Brackets on the steel skirt of an indoor transport robot hold its wrap-round bumper. The bumper must come off for repair while the robot stands on the floor.

1. The bracket joins a flat stretch of the skirt's outer face, which is the datum.
2. The bumper's horizontal shelf rests on it, 68 mm above the floor. The shelf is 4.8 mm thick and has two 9 mm holes, 22 mm apart and 20 mm out from the skirt. Its edge runs 1.5 mm from the skirt.
3. The bumper's upright wall hangs at least 43 mm out from the skirt.
4. The bumper weighs under 7 kg. Allow 300 N downward on one bracket, 70 mm out, for a resting foot.
5. 800 are needed a year.

With the shelf only 68 mm above the floor, nobody can hold a nut underneath. The bracket therefore carries the threads itself, and the bumper is unscrewed from above.

It is a flat piece of 9.5 mm S235, laser cut, tapped M8 twice and welded by its straight edge. On a square edge, a 4 mm fillet weld on top would reach 2.5 mm past the 1.5 mm gap and hold the shelf up. The edge therefore has a 5 mm × 45° bevel along its top, for a weld that is ground flush; a 4 mm fillet goes underneath. An M8 × 14 screw passes the shelf and fills 9.2 mm of thread without standing out below.

At 44 × 33 mm, it leaves 7 mm of steel beside each hole and at least 10 mm of air to the bumper's wall. The weakest section runs through the holes: 300 × 50 / (28 × 9.5² / 6) = 36 MPa. The two outer corners have a 5 mm radius.

The part in CadQuery (millimetres):

```python
"""Bumper lug."""

import cadquery as cq

T95 = 9.53
SIDES = (-1, 1)
BUMPER_PAIR = 11
WELD_BEVEL = 5  # its weld is ground flush, as the shelf lies over it

result = (
    cq.Workplane("XY")
    .box(44, 33, T95, centered=(True, False, False))
    .edges("|Z and >Y")
    .fillet(5)
    .edges("<Y and >Z")
    .chamfer(WELD_BEVEL)  # the top edge at the skirt
    .faces(">Z")
    .workplane(origin=(0, 0, T95))
    .pushPoints([(s * BUMPER_PAIR, 20) for s in SIDES])
    .hole(8)
)
```
